- Extends a turret's hollow pan shaft downward and carries what turns below the motor.
- Datum: lower face of the motor rotor; depths count downward.
- Shaft: 76 mm bore, six M4 threads on an 84 mm circle, its end 0.2 mm above the datum. The rotor (bore 92 mm) must be clamped upward.
- A fixed plate with a 66 mm opening begins at 14.
- Brake disc: bore 50 mm with an 8 mm keyway, between 22 and 48; holds 20 N m.
- Encoder ring: bore 40 mm, from 57 to 68, then an M40 x 1.5 nut, 8 mm wide.
- Slip ring: a 30 mm stub, 14 mm long, enters from below. Its shoulder stops at 84, and it must not turn in this part.
- The slip ring's cables pass up through the middle.
- Dry inside, -40 to +60 °C; 40 a year.

Brake, encoder and slip ring all have to run true with the shaft, so one piece turned from 6061 bar carries the three seats.

A 3 mm pilot centres it in the shaft. Its flange is 100 mm across and overlaps the rotor by 4 mm all round. The shaft ends 0.2 mm short, so the six screws pull the flange onto the rotor first. The flange is 8 mm thick; with 4 mm screw heads it ends at 12, which clears the fixed plate by 2 mm.

The diameters fall from 50 to 40 mm, so each part slides on from below. A key takes the brake's 20 N m, which is 800 N at 25 mm radius. Its slot leaves 6 mm of wall to the bore.

Below the nut's thread a plain tail holds two M3 set screws that grip the slip ring's stub. The part is anodised.

The model, in FreeCAD:

```python
"""End hub. Heights count upward from the floor under the turret; the datum, the rotor's lower face, lies at z = 222."""

import FreeCAD as App
import Part
from FreeCAD import Vector

EDGE = 0.5  # lead-in on turned and bored edges
PLAY = 0.025
PAN_BEARING = (100, 150, 24)  # 7020
PAN_BRAKE = (50, 130, 26, 118)  # bore, outside, length, bolt circle
END_PLATE_TOP = 208
PAN_ROTOR_FOOT = 222
PAN_SHAFT_BORE = 76
HUB_FLANGE = 8
END_PLATE = 8
END_HUB_FOOT = 138
SET_SCREW_Z = 141.5
END_PLATE_FOOT = END_PLATE_TOP - END_PLATE
SKIRT = 29
SENSOR_PLATE = 6
SKIRT_FOOT = END_PLATE_FOOT - SKIRT
PAN_ENCODER_Z = SKIRT_FOOT - SENSOR_PLATE
PAN_KEY_Z = END_PLATE_FOOT - PAN_BRAKE[2] / 2
SMALL_NUT = (40, 56, 8, 1.5)  # DIN 70852
CABLE_BORE = 30
ENCODER = (40, 81, 11)  # bore, scale diameter, length over the hub
BIG_KEY = (8, 7, 20, 4)
UP = Vector(0, 0, 1)
CLEARANCE = {3: 3.4, 4: 4.5, 5: 5.5, 6: 6.6, 8: 9}


def section(*corners):
    """Half section of a round piece through corners (r, z) or (r, z, chamfer)."""
    points = []
    for i, (r, z, *size) in enumerate(corners):
        corner = Vector(r, 0, z)
        if not size:
            points.append(corner)
            continue
        for other in (corners[i - 1], corners[(i + 1) % len(corners)]):
            along = Vector(other[0], 0, other[1]) - corner
            along.normalize()
            points.append(corner + along * size[0])
    return Part.Face(Part.makePolygon(points + points[:1]))


def key_cutter(key, shaft_d, z):
    """A round-ended key on the floor of its keyway, its length along the shaft."""
    x, r = shaft_d / 2 - key[3], key[0] / 2
    low, high = z - key[2] / 2 + r, z + key[2] / 2 - r
    plan = Part.Wire([
        Part.LineSegment(Vector(x, r, low), Vector(x, r, high)).toShape(),
        Part.Arc(Vector(x, r, high), Vector(x, 0, high + r), Vector(x, -r, high)).toShape(),
        Part.LineSegment(Vector(x, -r, high), Vector(x, -r, low)).toShape(),
        Part.Arc(Vector(x, -r, low), Vector(x, 0, low - r), Vector(x, r, low)).toShape(),
    ])
    return Part.Face(plan).extrude(Vector(key[1], 0, 0))


END_HUB_NUT_Z = PAN_ENCODER_Z - ENCODER[2]
END_HUB_THREAD = (END_HUB_NUT_Z - 1, END_HUB_NUT_Z - SMALL_NUT[2] - 1)
TAIL_R = SMALL_NUT[0] / 2 - 1.2  # shaft ends and reliefs under that nut's thread
END_HUB_RELIEF = (TAIL_R, END_HUB_THREAD[0], END_HUB_NUT_Z + 2)


def hub_holes():
    """Clearance holes for the M4 screws on the flange's bolt circle."""
    hole = Part.makeCylinder(CLEARANCE[4] / 2, HUB_FLANGE, Vector(84 / 2, 0, PAN_ROTOR_FOOT - HUB_FLANGE))
    return [hole.rotated(Vector(), UP, 360 * k / 6) for k in range(6)]


def set_screw_taps(z):
    """For the two screws that hold a slip ring in the end of a shaft."""
    tap = Part.makeCylinder(3 / 2, TAIL_R - CABLE_BORE / 2 + 1, Vector(TAIL_R, 0, z), Vector(-1, 0, 0))
    return [tap.rotated(Vector(), UP, a) for a in (90, 180)]


def end_hub_section():
    pilot, flange, brake, seat = PAN_SHAFT_BORE / 2 - PLAY, PAN_BEARING[0] / 2, PAN_BRAKE[0] / 2 - PLAY, ENCODER[0] / 2
    under, top = PAN_ROTOR_FOOT - HUB_FLANGE, PAN_ROTOR_FOOT + 3
    relief, low, high = END_HUB_RELIEF
    return section(
        (CABLE_BORE / 2, under), (CABLE_BORE / 2 + 1, under + 1), (CABLE_BORE / 2 + 1, top, 2 * EDGE),
        (pilot, top, EDGE), (pilot, PAN_ROTOR_FOOT), (flange, PAN_ROTOR_FOOT, EDGE), (flange, under, EDGE),
        (brake, under), (brake, PAN_ENCODER_Z, EDGE), (seat, PAN_ENCODER_Z),
        (seat, high), (relief, high), (relief, low), (seat, low),  # run-out groove behind the thread
        (seat, END_HUB_THREAD[1] + seat - TAIL_R), (TAIL_R, END_HUB_THREAD[1]),
        (TAIL_R, END_HUB_FOOT, EDGE), (CABLE_BORE / 2, END_HUB_FOOT, EDGE))


hub = end_hub_section().revolve(Vector(), UP, 360)
hub = hub.cut(key_cutter(BIG_KEY, PAN_BRAKE[0], PAN_KEY_Z))
hub = hub.cut(hub_holes() + set_screw_taps(SET_SCREW_Z))

result = hub
Part.show(result)
```
